We need the upper deck of a floor-cleaning robot's frame. A plastic tank well drops into it from above and hangs by four ears on its rim: 300 × 298 without them, with 41 mm corners, centred 11 behind the machine's centre, which is the datum (y rearward). Well, tanks and water weigh 150 N, taken by M4 screws at (±161; −55,110).

It rests on a bulkhead, screwed down at (±118,−160), and on a rear post at (±14,205), both M4 tapped. M4 screws from above also hold a camera bracket (±60,−146.5), computer (−200; −14,56), speaker (174; −118,−90) and 20 mm wide shell lugs at (±113,−187), (±80,205), (±198,−35), (±148,166).

A 36 mm filler neck rises at (177,40), a 16 mm vent pipe at (176,−5), and three cable bundles pass. A driver must reach screws lower down at (±48,215). The shells leave 424 × 461.

The well takes the whole middle, so what remains is a ring. I cut it flat from 4 mm S235, tap the M4 holes and zinc-plate it. The opening is 302 × 300 with 42 mm corners, 1 mm clear of the well on each side.

The weak place is the left strip beside the filler neck, whose 38 mm hole leaves about 18 mm of steel. Half the load, 75 N on two screws, spans 365 mm between bulkhead and post and bends the strip there with about 3.7 Nm. The modulus is 18 × 16 / 6 = 48 mm³, so the stress is near 80 MPa. Mild steel is enough.

The outside follows the shells' curve at about 414 × 453, with 21 mm notches for the lugs. Two 16 mm wide slots in the rear edge let the driver down to the lower screws. The vent has an 18 mm hole, and cables pass through 28 mm grommet holes.

CAD program (OpenSCAD, mm):

```openscad
// Upper frame.

$fn = 96;

BODY = [-231, 520, 101, 85, 520, 98, 109, 260, 234];
SHEET = 4;
UPPER_Z = 383;
PANEL_SCREWS = [for (x = [-113, 113]) [x, -187]];
BASE_REAR_LUGS = [for (s = [-1, 1]) [s * 48, 215]];
UPPER_REAR_LUGS = [for (s = [-1, 1]) [s * 80, 205]];
FLANK_LUGS = [[198, -35], [148, 166]];
BULKHEAD_TOP_SCREWS = [[-118, -160], [118, -160]];
CAMERA_FOOT_SCREWS = [[-60, -146.5], [60, -146.5]];
POST_SCREWS = [[-14, 205], [14, 205]];
WELL_SCREWS = [for (s = [-1, 1], y = [-55, 110]) [s * 161, y]];
UPPER_GROMMETS = [[-174, -88], [-112, 180], [0, -203]];
GROMMET_D = 28;
FILLER_AT = [177, 40];
VENT_AT = [176, -5];
TANK_Y = [-136, 158];
WASTE_X = [-48, 148];
DUST_X = [-148, -52];
COMPUTER_AT = [-182, 26];
SPEAKER_AT = [159, -104];
COMPUTER_SCREWS = [for (v = [-40, 30]) COMPUTER_AT + [-18, v]];
SPEAKER_SCREWS = [for (v = [-14, 14]) SPEAKER_AT + [15, v]];
SIDE_LUGS = [for (s = [-1, 1], p = FLANK_LUGS) [s * p[0], p[1]]];
SHELL_LUGS = concat(PANEL_SCREWS, UPPER_REAR_LUGS, SIDE_LUGS);
ARC_STEPS = 96;

function polar(r, degrees) = r * [cos(degrees), sin(degrees)];
function angle(v) = atan2(v[1], v[0]);

// The eight tangent arcs of a plan, anticlockwise from the front bow: centre, radius, from and to in degrees.
function plan_arcs(sizes, inset = 0) =
    let (
        front = sizes[0], bow = sizes[1], fx = sizes[2], fr = sizes[3], side = sizes[4],
        rx = sizes[5], rr = sizes[6], stern = sizes[7], rear = sizes[8],
        nose = [0, front + bow],
        tail = [0, rear - stern],
        f = [fx, nose[1] - sqrt(pow(bow - fr, 2) - pow(fx, 2))],
        b = [rx, tail[1] + sqrt(pow(stern - rr, 2) - pow(rx, 2))],
        span = norm(b - f),
        way = (b - f) / span,
        along = (pow(side - fr, 2) - pow(side - rr, 2) + pow(span, 2)) / (2 * span),
        s = f + way * along + [-way[1], way[0]] * sqrt(pow(side - fr, 2) - pow(along, 2)),
        a = [angle(f - nose), angle(f - s), angle(b - s), angle(b - tail)],
        left = [[f, fr, a[0], a[1]], [s, side, a[1], a[2]], [b, rr, a[2], a[3]]],
        right = [for (i = [2:-1:0]) let (c = left[i])
            [[-c[0][0], c[0][1]], c[1], 180 - c[3], 180 - c[2]]],
        arcs = concat([[nose, bow, -180 - a[0], a[0]]], left,
                      [[tail, stern, a[3], 180 - a[3]]], right)
    )
    [for (c = arcs) [c[0], c[1] - inset, c[2], c[3]]];

module plan(sizes, inset = 0) {
    polygon([for (c = plan_arcs(sizes, inset), i = [0:ARC_STEPS - 1])
        c[0] + polar(c[1], c[2] + (c[3] - c[2]) * i / ARC_STEPS)]);
}

module oblong(u0, u1, v0, v1, r) {
    translate([u0 + r, v0 + r])
        offset(r = r)
            square([u1 - u0 - 2 * r, v1 - v0 - 2 * r]);
}

module holes(points, d) {
    for (p = points) translate(p) circle(d = d);
}

module lug_notches(points, way) {
    for (p = points) translate(p) rotate(way) oblong(7, 60, -10.5, 10.5, 1);
}

translate([0, 0, UPPER_Z])
    linear_extrude(height = SHEET)
        difference() {
            plan(BODY, 6);
            oblong(DUST_X[0] - 3, WASTE_X[1] + 3, TANK_Y[0] - 3, TANK_Y[1] + 3, 42, $fn = 180);
            holes(concat(SHELL_LUGS, CAMERA_FOOT_SCREWS, WELL_SCREWS, COMPUTER_SCREWS, SPEAKER_SCREWS), 4);
            holes(concat(BULKHEAD_TOP_SCREWS, POST_SCREWS), 4.5);
            lug_notches(PANEL_SCREWS, -90);
            lug_notches(UPPER_REAR_LUGS, 90);
            for (p = SIDE_LUGS) lug_notches([p], p[0] < 0 ? 180 : 0);
            holes([FILLER_AT], 38);
            holes([VENT_AT], 18);
            holes(UPPER_GROMMETS, GROMMET_D);
            // for the driver
            for (p = BASE_REAR_LUGS)
                oblong(p[0] - 8, p[0] + 8, p[1] * 0.96, p[1] * 1.3, 6);
        }
```
